- Design the housing in which a mower's front caster swivels.
- Datum: the swivel axis, x rearward, z from the ground.
- Above: a beam whose underside crosses the axis at z 102.65 and falls 2° to the front. It has screw sockets for 3.5 mm screws at (−12, ±20) and (24, 0), and is hollow above the axis up to z 119.
- Inside: two 608 bearings (8 × 22 × 7), at z 80 to 87 and 103 to 110, with a spacer 12 across between them. The caster's 8 mm stem turns in them and slides 6 mm.
- Below: the caster's fork sweeps everything under z 77.5. A boss on it, 12 across, rises round the stem to z 80 and carries the load into the lower bearing's inner ring.
- Load: at worst the whole mower, 80 N, on one wheel that touches the ground 21 mm behind the axis.
- Mud, wet grass. 8,000 a year.

The load's moment is 80 × 0.021 = 1.7 N m. With the bearings' middles 23 mm apart, each takes about 73 N sideways, which is little for a moulding of PA6-GF30.

A central tower holds the bearings, one pressed in from each end against a shoulder. Each half of the mould forms one seat. Eight crush ribs in each seat close it to 21.7 mm and grip the 22 mm ring, whatever the moulding's tolerance. The tower goes 7 mm up into the hollow beam, which spreads the bearings without making the mower taller.

Round it stands a shell with 3 mm walls, open below. A solid nose at the front of its foot would be 6 mm thick, twice the wall, and likely to sink. So the room inside reaches into the nose, to a radius of 20 mm up to z 82.4, and slopes in above that as the nose does, which leaves about 3 mm there too. Its roof is cut at 2°, so the swivel axis stays upright although the beam leans; a leaning axis would lift the mower by 1.5 mm at the caster as it swings from rear to front, and so hinder the swing. Three 4.1 mm holes in the roof take screws from below. The socket ends at z 80, 2.5 mm above the fork's sweep.

CAD program (build123d, mm):

```python
"""Caster socket."""

import math
from build123d import *

PITCH = 2  # nose down
WALL = 3  # shell and its roof
CORNER_R = WALL / 2
CLEAR = {2.9: 3.2, 3.5: 3.9, 4.2: 4.6}
WHEEL_R = AXLE_Z = 58
SEAT_D = 22
RIB_GRIP = 0.3
CRUSH_RIBS = 8
BEAM_Z = 114
CASTER_X = -326
BEARING_W = 7
SOCKET_PLAN, SOCKET_Z, TOWER_TOP, SOCKET_LIP = [(-20, 36, 9), (35, 36, 9)], 80, 110, (23, 4)
SOCKET_SCREWS, TOWER_ROOT_R = [(-12, 20), (24, 0)], 1.2
SIDES = (-1, 1)  # left, right
FOOT = (Align.CENTER, Align.CENTER, Align.MIN)


def both(points):
    """The points and their mirror images across the centre line."""
    return [(x, y * side, *rest) for x, y, *rest in points for side in (SIDES if y else (1,))]


def whole(plan):
    """A closed plan from its right half."""
    return plan + [(x, -y, r) for x, y, r in reversed(plan) if y]


def ring_of(count, pcd, start=0):
    return [(pcd / 2 * math.cos(a), pcd / 2 * math.sin(a)) for k in range(count) for a in [math.radians(start + 360 * k / count)]]


def outline(corners, inset=0, front=0, rear=0, least=0.5):
    """A rounded polygon, drawn in by inset all round, and further on the edges that face the front or the rear; no radius shrinks under least."""
    points = [Vector(x, y) for x, y, _ in corners]
    hand = math.copysign(1, sum(a.cross(b).Z for a, b in zip(points, points[1:] + points[:1])))
    sides = []
    for a, b in zip(points, points[1:] + points[:1]):
        way = (b - a).normalized()
        out = Vector(way.Y, -way.X) * hand
        sides.append((a - out * (inset + front * max(-out.X, 0) + rear * max(out.X, 0)), way))
    bends = []
    for (a, u), (b, v), (_, _, radius) in zip(sides[-1:] + sides[:-1], sides, corners):
        corner = a + u * ((b - a).cross(v).Z / u.cross(v).Z)
        turn = math.atan2(u.cross(v).Z, u.dot(v))
        radius = radius and max(radius - inset * math.copysign(1, turn * hand), least)
        reach = radius * math.tan(abs(turn) / 2)
        bends.append((corner - u * reach, corner + (v - u).normalized() * radius * (1 / math.cos(turn / 2) - 1), corner + v * reach))
    edges = []
    for (start, middle, end), following in zip(bends, bends[1:] + bends[:1]):
        if start != end:
            edges.append(Edge.make_three_point_arc(start, middle, end))
        edges.append(Edge.make_line(end, following[0]))
    return Wire(edges)


def tapered(corners, *levels):
    """A drafted body through levels (z, inset, front, rear, least radius) of one plan."""
    return Solid.make_loft([Pos(0, 0, z) * outline(corners, *insets) for z, *insets in levels], ruled=True)


def turned(*profile):
    """A body of revolution about z, from points (radius, z)."""
    return Solid.revolve(Face(Wire.make_polygon([(r, 0, z) for r, z in profile])), 360, Axis.Z)


def rod(d, start, end):
    return turned((0, start), (d / 2, start), (d / 2, end), (0, end))


def creases(shape, hollow=False):
    """The edges at which two faces meet steeply: the ridges of a shape, or its hollows."""
    sides = {}
    for face in shape.faces():
        for edge in face.edges():
            sides.setdefault(edge, []).append(face.normal_at(edge @ 0.5))
    return [edge for edge, (a, *other) in sides.items() for b in other if a.get_angle(b) > 30 and (a.cross(b).dot(edge % 0.5) < 0) == hollow]


def coved(room):
    """The room in a shell, with its corners under the roof rounded."""
    return room.fillet(CORNER_R, room.faces().sort_by(Axis.Z)[-1].edges())


def crush_ribs(d, floor, mouth):
    """The ribs that grip a bearing in a moulded seat, each with a lead-in."""
    r, way = 0.6, math.copysign(1, mouth - floor)
    one = turned((0, floor), (r, floor), (r, mouth - 1.5 * way), (r - RIB_GRIP, mouth - 0.6 * way), (0, mouth - 0.6 * way))
    return [Pos(at) * one for at in ring_of(CRUSH_RIBS, d - RIB_GRIP + 2 * r, 10)]


SOCKET_TOP = AXLE_Z + (BEAM_Z - AXLE_Z) / math.cos(math.radians(PITCH)) + CASTER_X * math.tan(math.radians(PITCH))


def socket_form(inset, bottom=SOCKET_Z + 0.5):
    with BuildPart() as form:
        add(tapered(whole(SOCKET_PLAN), (bottom, inset), (TOWER_TOP, inset + 0.5)))
        with Locations(Location((0, 0, SOCKET_TOP - inset), (0, -PITCH, 0))):
            Box(150, 150, 30, align=FOOT, mode=Mode.SUBTRACT)
    return form.part


seat, low, high = SEAT_D / 2, SOCKET_Z + BEARING_W, TOWER_TOP - BEARING_W
with BuildPart() as socket:
    add(socket_form(0))
    lip, tall = SOCKET_LIP
    add(turned((0, SOCKET_Z + 0.5), (lip, SOCKET_Z + 0.5), (lip - 0.1, SOCKET_Z + tall), (lip - 3, SOCKET_Z + tall + 2), (0, SOCKET_Z + tall + 2)))  # the nose at its foot
    add(coved(socket_form(WALL, SOCKET_Z)), mode=Mode.SUBTRACT)
    add(turned((0, SOCKET_Z), (lip - WALL, SOCKET_Z), (lip - WALL - 0.1, SOCKET_Z + tall - 1.6), (lip - WALL - 5.9, SOCKET_Z + tall + 2.4), (0, SOCKET_Z + tall + 2.4)), mode=Mode.SUBTRACT)  # hollows the nose, so that it doesn't sink
    add(turned((0, SOCKET_Z), (seat + 2.6, SOCKET_Z), (seat + 2.85, SOCKET_TOP - 1.5), (seat + 2.6, TOWER_TOP), (0, TOWER_TOP)))
    fillet([e for e in creases(socket.part, hollow=True) if e.center().Z > SOCKET_TOP - 2 * WALL], TOWER_ROOT_R)
    add(turned((0, SOCKET_Z), (seat + 0.5, SOCKET_Z), (seat, SOCKET_Z + 0.5), (seat, low), (seat - 1.2, low), (seat - 1.4, high), (seat, high), (seat, TOWER_TOP - 0.5), (seat + 0.5, TOWER_TOP), (0, TOWER_TOP)), mode=Mode.SUBTRACT)
    add(crush_ribs(SEAT_D, low, SOCKET_Z) + crush_ribs(SEAT_D, high, TOWER_TOP))
    with Locations(*both(SOCKET_SCREWS)):
        add(rod(CLEAR[3.5] + 0.2, SOCKET_TOP - 5, SOCKET_TOP + 2), mode=Mode.SUBTRACT)

result = socket.part
```
